This terminal carries 20 A from a lead to a plug-on post that holds one end of an ion source's filament.

Datum: floor of the hexagonal cup in the terminal's ceramic bush, upward positive.
- Cup: 7.2 mm across flats, 1.5 mm deep, with a 3.3 mm bore below.
- Under the datum, bush, ring, insulator and washer take 7.5 mm. Two M3 nuts of 2.4 mm follow, with a 0.8 mm lug between them.
- Post: its open end rests at +3.5 mm. Bore 3.5 mm, 21 mm deep; the first 16 mm is slit into four spring fingers, each to be spread by 0.15 mm.
- The post is pushed sideways in service and must stay upright. It pulls off by hand.
- The terminal may not turn while its nuts are tightened.
- Vacuum, about 550 °C at the ring. 300 a year.

One piece has to be terminal, plug and support, so it is turned from 304 hexagon bar and the bar's flats do the keying.

The collar is 7 mm across flats, sits in the 7.2 mm cup and cannot spin. It is 3.5 mm high, so its top is the post's stop. Below it an M3 stud 14 mm long takes the 13.1 mm of bush, ring, washer, nuts and lug.

Above the collar, a land 3.8 mm in diameter and 4 mm long spreads each finger by 0.15 mm. It sits at the bottom so that current goes from the post almost straight into the stud. A 1 mm ramp leads the fingers onto it.

The rest is a 3.45 mm pilot that ends 20 mm above the collar. With 0.05 mm play in the post's bore, it takes most of the side load, so the fingers mainly have to make contact. It also lines the post up before the fingers meet the ramp.

The model, in FreeCAD:

```python
"""Cathode rod."""

import math

import FreeCAD as App
import Part
from FreeCAD import Vector

LEAD_IN = 0.5
LAND_D, LAND_L, RAMP_L = 3.8, 4, 1  # the land spreads each of a post's four fingers by 0.15, with 8 N
PILOT_D, PILOT_L = 3.45, 20  # the pilot bears side loads
COLLAR_AF = 7
COLLAR_H = 3.5
STUD_L = 14


def rim(piece, d, z):
    """The round edge of diameter d at height z."""
    return [e for e in piece.Edges if isinstance(e.Curve, Part.Circle)
            and abs(e.Curve.Radius - d / 2) + abs(e.Curve.Center.z - z) < 0.001]


def hexagon(flats, height):
    r = flats / 2 / math.cos(math.radians(30))
    corners = [Vector(r * math.cos(math.radians(a)), r * math.sin(math.radians(a)), 0)
               for a in range(0, 360, 60)]
    face = Part.Face(Part.makePolygon(corners + corners[:1]))
    return face.extrude(Vector(0, 0, height))


ramp_z = COLLAR_H + LAND_L
pilot_z = ramp_z + RAMP_L

collar = hexagon(COLLAR_AF, COLLAR_H)
land = Part.makeCylinder(LAND_D / 2, LAND_L, Vector(0, 0, COLLAR_H))
ramp = Part.makeCone(LAND_D / 2, PILOT_D / 2, RAMP_L, Vector(0, 0, ramp_z))
pilot = Part.makeCylinder(PILOT_D / 2, COLLAR_H + PILOT_L - pilot_z, Vector(0, 0, pilot_z))
stud = Part.makeCylinder(3 / 2, STUD_L, Vector(0, 0, -STUD_L))

rod = collar.multiFuse([land, ramp, pilot, stud]).removeSplitter()
rod = rod.makeChamfer(LEAD_IN, rim(rod, PILOT_D, COLLAR_H + PILOT_L) + rim(rod, 3, -STUD_L))

result = rod
Part.show(result)
```
